An optical sensor 63 mm across and 59 mm long looks straight down from the belly of an underwater glider, and needs a holder that lets it be taken out. Heights here are measured downward from the body's axis. The sensor runs from 106 to 165 mm. The belly panel is 3 mm thick; its outside lies at 130.6 mm on the sensor's axis, curves round the body and slopes about 10° fore and aft. It has an upright round opening of 69.6 mm. The holder is put in from inside the body and must not cover the sensor's lower face. It works flooded in sea water, under slow flow and deck handling. The yearly need is 30.

The sensor stands upright while the panel curves and slopes, so the holder has to join the two. Sintered PA12 gives that sloping seat without a tool, and paint covers it, except in the bore and on the bonding face.

A 69 mm sleeve passes through the panel with 0.3 mm to spare all round. Its 63.3 mm bore lets the sensor slide in and leaves a wall of about 2.9 mm. Sintering can stray by 0.3 mm, which is all the play there is, so a tight bore is sanded until the sensor slides. Inside the body the sleeve grows a rim 6 mm wider all round, cut to the panel's inner surface, which gives a broad face for bonding.

The rim also has the thickness for a 5.6 mm hole that takes an M4 insert; a set screw there holds the sensor. The sleeve stops at 163 mm, 2 mm short of the sensor's face, so the view stays open. Its outer edge is rounded to 2 mm, and one side has a 7 mm drain hole.

CAD program (FreeCAD, mm):

```python
"""Puck collar. The origin is where the sensor's axis meets the body's; x runs to starboard, y down and z forward, so UP here points down as fitted."""

import math

import FreeCAD as App
import Part
from FreeCAD import Vector

AFT = Vector(0, 0, -1)
UP = Vector(0, 1, 0)


def polar(r, angle):
    """A point r from the centre: the angle runs from the second axis toward the first."""
    return (r * math.sin(math.radians(angle)), r * math.cos(math.radians(angle)))


FAIRING_R = 150
BAND = (700, 881)
BOOM_R = 34
AFT_OGIVE, NECK = 1400, 190
NECK_SLOPE = math.acos(1 - (FAIRING_R - BOOM_R) / (AFT_OGIVE + NECK))
HATCH_T = 3
PUCK_AT = 468
PUCK_D = 63
PUCK_COLLAR = (69, 106, 163)
PUCK_MOUTH_ROUND, PUCK_DRAIN_D, PUCK_DRAIN_UP, PUCK_DRAIN_ANGLE = 2, 7, 143, 130  # the drain looks aft and to starboard
COLLAR_RIM, COLLAR_SCREW_UP = 6, 5


def drilling(at, along, d, depth):
    """A hole: its mouth, its way in, its size and its full depth."""
    return Part.makeCylinder(d / 2, depth + 2.5, at - along * 1.5, along)


def skin(depth):
    """The ogive of the aft fairing, so deep under its surface."""
    r, ogive = FAIRING_R - depth, AFT_OGIVE - depth

    def on_ogive(slope):
        return Vector(r - ogive * (1 - math.cos(slope)), 0, BAND[0] - ogive * math.sin(slope))

    aft, middle, fore = on_ogive(NECK_SLOPE), on_ogive(NECK_SLOPE / 2), on_ogive(0)
    arc = Part.Arc(aft, middle, fore).toShape()
    ends = Part.makePolygon([fore, Vector(0, 0, fore.z), Vector(0, 0, aft.z), aft])
    profile = Part.Face(Part.Wire([arc] + ends.Edges))
    return profile.revolve(Vector(0, 0, 0), Vector(0, 0, 1), 360)


INSERT_D = 5.6


def collar(station, sensor_d, sizes):
    """It is bonded to the inside of the panel by its rim, and a set screw in an insert holds the sensor."""
    d, foot, top = sizes
    base = Vector(0, foot, 0)
    rim = Part.makeCylinder(d / 2 + COLLAR_RIM, top - foot, base, UP)
    rim = rim.common(skin(HATCH_T).translated(Vector(0, 0, -station)))
    sleeve = rim.fuse(Part.makeCylinder(d / 2, top - foot, base, UP)).removeSplitter()
    bore = Part.makeCylinder(sensor_d / 2 + 0.15, top + 1, Vector(0, 0, 0), UP)
    screw = drilling(Vector(0, foot + COLLAR_SCREW_UP, d / 2 + COLLAR_RIM), AFT, INSERT_D, 10)
    return sleeve.cut(bore).cut(screw).removeSplitter()


x, z = polar(1, PUCK_DRAIN_ANGLE)
sleeve = collar(PUCK_AT, PUCK_D, PUCK_COLLAR)
mouth = [
    e for e in sleeve.Edges
    if isinstance(e.Curve, Part.Circle)
    and abs(e.CenterOfMass.y - PUCK_COLLAR[2]) < 0.001
    and abs(e.Curve.Radius - PUCK_COLLAR[0] / 2) < 0.001
]
sleeve = sleeve.makeFillet(PUCK_MOUTH_ROUND, mouth)
sleeve = sleeve.cut(drilling(Vector(0, PUCK_DRAIN_UP, 0), Vector(x, 0, z), PUCK_DRAIN_D, PUCK_COLLAR[0]))

result = sleeve
Part.show(result)
```
